A finger rod lifts a sprung index pin through this shaft, once per index, on 500 indexers a year. The pin is 8 mm thick with a rack of module 0.8 and 20° flanks; its axis crosses the shaft's at right angles, 8.24 mm away. Measured along the shaft from the pin's axis, the housing's bore is 7.5 mm wide from -15 to -7 and 12 mm wide from -7 to 27, where it opens to the outside.

The pin must rise at least 2.6 mm against 80 N. An M6 screw with a 4 mm dog enters at 20, its tip 3.4 mm from the shaft's axis; it must keep the shaft in and stop it at full lift. The 8 mm rod has a 7 mm press spigot and sits at 37. With the pin down it stands 49° from the screw, and it moves away from it to lift. The screw is parallel to the pin and comes from the side of the pin's tip. With the pin down, a gap of its rack is level with the shaft's axis.

The shaft has to go in from the open end, so its teeth must pass the 12 mm bore. Twelve teeth of module 0.8 are 11.7 mm across. Twelve is few enough to undercut, which a profile shift of 0.3 prevents.

The pitch radius is 4.8 mm, so 32° of turn lifts the pin 4.8 × 0.56 = 2.7 mm. A 4.2 mm wide flat-bottomed slot takes the screw's dog. Its end meets the dog at 32°, and its sides keep the shaft from sliding out.

A 7.46 mm pilot and an 11.96 mm journal carry the shaft on both sides of the teeth. The 10 mm long neck between teeth and journal lets the hob run out. The rod's 7 mm hole goes right through.

It is turned from 16MnCr5, hobbed, slotted and cross drilled, then case-hardened for the teeth and ground on the journals.

CAD program (build123d, mm):

```python
"""Pinion, along z from its pilot end, which lies at -14 from the pin's axis. With the pin down, x points to the pin and y to the screw."""

from math import acos, cos, degrees, pi, radians, sin, tan
from build123d import *

def polar(r, angle):
    return r * cos(radians(angle)), r * sin(radians(angle))


def slope(angle):
    return tan(radians(angle))


PLAY = 0.04
DOGS = {5: (3.5, 2.5), 6: (4, 3), 10: (7, 5)}  # ISO 4028 set screws: diameter and length of the point
UP = (Align.CENTER, Align.CENTER, Align.MIN)
MODULE = 0.8
PINION_TEETH = 12
SHIFT = 0.3
BACKLASH = 0.06
RELEASE = 32
PITCH_R = MODULE * PINION_TEETH / 2
RACK_PITCH = pi * MODULE
PINION_X = -14
PINION_D = 12
PINION_L = 58
PINION_PILOT_D = 7.5
GEAR_FROM, GEAR_TO, PINION_JOURNAL = 8, 20, 30
KEEPER_X = 20
KEEPER_SLOT_W, KEEPER_FLOOR = 4.2, 1.2
KEEPER_END = (KEEPER_SLOT_W - DOGS[6][0]) / 2
ROD_X = 37
ROD_ANGLE = 41
ROD_SPIGOT_D = 7


def section(outside, inside=()):
    """Half section of a round piece; both outlines are (diameter, height), from the bottom up."""
    inside = inside or [(0, outside[0][1]), (0, outside[-1][1])]
    with BuildSketch(Plane.XZ) as half:
        Polygon(*[(d / 2, z) for d, z in [*outside, *reversed(inside)]], align=None)
    return half.sketch


def groove(small_d, large_d, start, end):
    revolve(section([(large_d, start), (large_d, end)], [(small_d, start), (small_d, end)]), mode=Mode.SUBTRACT)


def hole(at, way, *steps):
    """A stepped hole; each step is (diameter, depth)."""
    with Locations(Plane(at, z_dir=way)):
        for d, depth in steps:
            Cylinder(d / 2, depth, align=UP, mode=Mode.SUBTRACT)


GEAR_D, GEAR_ROOT_D = 2 * (PITCH_R + MODULE * (1 + SHIFT)), 2 * (PITCH_R - MODULE * (1.25 - SHIFT))
PINION_OUTSIDE = [(PINION_PILOT_D - 1, 0), (PINION_PILOT_D - PLAY, 0.5), (PINION_PILOT_D - PLAY, GEAR_FROM), (GEAR_D, GEAR_FROM),
                  (GEAR_D, PINION_JOURNAL), (PINION_D - PLAY, PINION_JOURNAL + 0.5), (PINION_D - PLAY, PINION_L - 1),
                  (PINION_D - 2, PINION_L)]


def involute(r, side):
    """The point of a pinion tooth's flank at radius r."""
    roll = acos(polar(PITCH_R, 20)[0] / r)
    thick = RACK_PITCH / 2 + 2 * SHIFT * MODULE * slope(20) - BACKLASH
    return polar(r, side * degrees(thick / 2 / PITCH_R + slope(20) - radians(20) - tan(roll) + roll))


base_r = polar(PITCH_R, 20)[0]
radii = [base_r + (GEAR_D / 2 - base_r) * k / 4 for k in range(5)]
with BuildSketch() as tooth:
    with BuildLine():
        right, left = (Spline(*[involute(r, side) for r in radii]) for side in (-1, 1))
        Line(right @ 1, left @ 1)
        Polyline(left @ 0, (0, 0), right @ 0)
    make_face()
with BuildPart() as pinion:
    revolve(section(PINION_OUTSIDE))
    groove(PINION_PILOT_D, PINION_D, GEAR_FROM, PINION_JOURNAL)
    floor = Plane((*polar(KEEPER_FLOOR, 90 + RELEASE), KEEPER_X - PINION_X), polar(1, RELEASE), polar(1, 90 + RELEASE))
    with BuildSketch(floor):
        SlotCenterPoint((PINION_D / 2, 0), (KEEPER_END, 0), KEEPER_SLOT_W)
    extrude(amount=PINION_D, mode=Mode.SUBTRACT)
    with BuildSketch(Plane.XY.offset(GEAR_FROM)):
        Circle(GEAR_ROOT_D / 2)
        with PolarLocations(0, PINION_TEETH):
            add(tooth.sketch)
    extrude(amount=GEAR_TO - GEAR_FROM)
    hole((*polar(PINION_D, ROD_ANGLE), ROD_X - PINION_X), (*polar(-1, ROD_ANGLE), 0), (ROD_SPIGOT_D, 2 * PINION_D))

result = pinion.part
```
